Soft packing round a valve's stem has to be kept under load as it wears, and this piece carries that load down to it. Heights are from the valve's centre: the packing's top is at 21.3 mm in a 13 mm bore that ends at 23 mm, the stem is 10 mm in diameter, and a flat steel lever, 20 mm wide with a slot 5.6 × 10.1 mm, lies at 25.5 mm and presses down with 1.26 kN. Lever, stem and this piece turn together by 90°; the packing may settle by 1 mm, a fixed post stands 11.6 mm from the stem's axis, and 8,000 are needed a year in damp indoor plant.

The load arrives from a wide flat lever and leaves on a narrow ring of packing, so the piece is a flanged bush.

Its nose is 12.9 mm outside and 10.1 mm inside, a gap of 0.05 mm a side to the bore and the stem. That is free enough to turn and close enough to hold the packing in.

The flange is 17 mm across and 1.5 mm thick. It gives the lever 147 mm² to lie on, so 1.26 kN makes under 9 MPa. It also clears the post by 3.1 mm.

The nose is 2.7 mm long. With the packing new, 1.7 mm of it is in the bore and the flange stands 1 mm above the boss, which is the wear to be taken up. I turn it from 304 round bar, then tumble and passivate it.

CAD program (OpenSCAD, mm):

```openscad
// Gland. Origin on the stem's axis at the nose's lower end, 21.3 mm above the valve's centre; the flange is up.
//
// The lever lies on its flange and presses it on the packing; a nut on the stem above the lever takes up wear.

$fn = 96;

stem_d = 10;
packing_d = 13;
gland_d = 17;
gland_flange = 1.5;
gland_nose = 2.7;
play = 0.1;  // on the diameter or width of running fits
eps = 0.01;

difference() {
    union() {
        cylinder(d = packing_d - play, h = gland_nose + eps);
        translate([0, 0, gland_nose])
            cylinder(d = gland_d, h = gland_flange);
    }
    translate([0, 0, -eps])
        cylinder(d = stem_d + play, h = gland_nose + gland_flange + 2 * eps);
}
```
